- Former for the coil of a 480 VA mains transformer.
- Core, put in after winding: centre leg 31.75 × 70 mm, with a window on each side 15.9 mm wide and 47.6 mm high.
- Mains winding: 153 turns, 1.25 mm over the enamel, 11.7 mm deep when taped.
- Output winding at 274 V: 364 turns, 0.81 mm over the enamel, with a small winding on top; 12.6 mm deep in all.
- A 0.25 mm wrap goes round everything, inside the window.
- Mains and output must stay apart even if a wire slips.
- Temperature: about 125 °C at worst; then dipped in varnish.
- Needed: 2,000 a year.

Winding the output over the mains would leave only tape between them. I put them one above the other in two chambers with a 2 mm divider, so a slipped wire still meets a wall. Each chamber is 21.3 mm high and takes 17 turns of the thick wire or 26 of the thin one in a layer. Its depth of 13.6 mm leaves at least 1 mm over the windings.

Glass-filled nylon stays stiff at 125 °C and in the V0 grade resists flame. The tube is 1.5 mm thick at mid-length and clears the core leg by 0.15 mm a side at its tightest. The length of 47.4 mm leaves 0.2 mm in the window.

Two mould halves part at mid-width to form the chambers, and two cores meet inside the bore. All those faces have 0.6° of draft, so cheeks and divider thin toward their side edges. The tube's two narrow faces are slightly crowned for the same pull.

CAD program (CadQuery, mm):

```python
"""Bobbin."""

from math import cos, radians, tan
import cadquery as cq

TONGUE = 31.75
STACK = 70
LEG = TONGUE / 2
BOBBIN_H, BOBBIN_PLAY, TUBE_WALL, CHEEK, DIVIDER, CHAMBER_R = 47.4, 0.15, 1.5, 1.4, 2, 0.7
BUILD = 13.6
PRIMARY_H = 21.3
SECONDARY_H = BOBBIN_H - 2 * CHEEK - DIVIDER - PRIMARY_H
SECONDARY_Z, PRIMARY_Z = CHEEK - BOBBIN_H / 2, BOBBIN_H / 2 - CHEEK - PRIMARY_H
DRAFT = 0.6
TUBE = (LEG + BOBBIN_PLAY + TUBE_WALL, STACK / 2 + BOBBIN_PLAY + TUBE_WALL)
CROWN = TUBE[1] + TUBE[0] * tan(radians(DRAFT))


def coil_outline(build):
    """The bobbin's tube with so much wound on it; front and back are crowned, for draft."""
    x = TUBE[0] + build
    crown = CROWN + build / cos(radians(DRAFT))
    y = crown - x * tan(radians(DRAFT))
    return (
        cq.Sketch()
        .polygon([(x, -y), (x, y), (0, crown), (-x, y), (-x, -y), (0, -crown), (x, -y)])
        .vertices(">X or <X")
        .fillet(TUBE_WALL + build)
        .reset()
    )


def chamber(z, height):
    """The room for a winding, on one side of the mould's parting."""
    reach = TONGUE + 1
    flare = reach * tan(radians(DRAFT))
    tube = cq.Workplane("XY").placeSketch(coil_outline(0)).extrude(BOBBIN_H, both=True)
    return (
        cq.Workplane("XZ")
        .polyline([(0, z), (reach, z - flare), (reach, z + height + flare), (0, z + height)])
        .close()
        .extrude(STACK, both=True)
        .cut(tube)
        .edges("not |Z")
        .edges(cq.selectors.BoxSelector((1, -CROWN, -BOBBIN_H), (TUBE[0] + 1, CROWN, BOBBIN_H)))
        .fillet(CHAMBER_R)
    )


def bobbin_bore():
    width, depth = TONGUE + 2 * BOBBIN_PLAY, STACK + 2 * BOBBIN_PLAY
    flare = BOBBIN_H * tan(radians(DRAFT))
    return (
        cq.Workplane("XY")
        .rect(width, depth)
        .workplane(offset=BOBBIN_H / 2)
        .rect(width + flare, depth + flare)
        .loft(ruled=True)
        .edges("not #Z")
        .fillet(0.3)
        .mirror("XY", union=True)
    )


bobbin = cq.Workplane("XY").placeSketch(coil_outline(BUILD)).extrude(BOBBIN_H / 2, both=True)
for half in (chamber(SECONDARY_Z, SECONDARY_H), chamber(PRIMARY_Z, PRIMARY_H)):  # two chambers keep the mains apart from the output
    bobbin = bobbin.cut(half).cut(half.mirror("YZ"))

result = bobbin.cut(bobbin_bore())
```
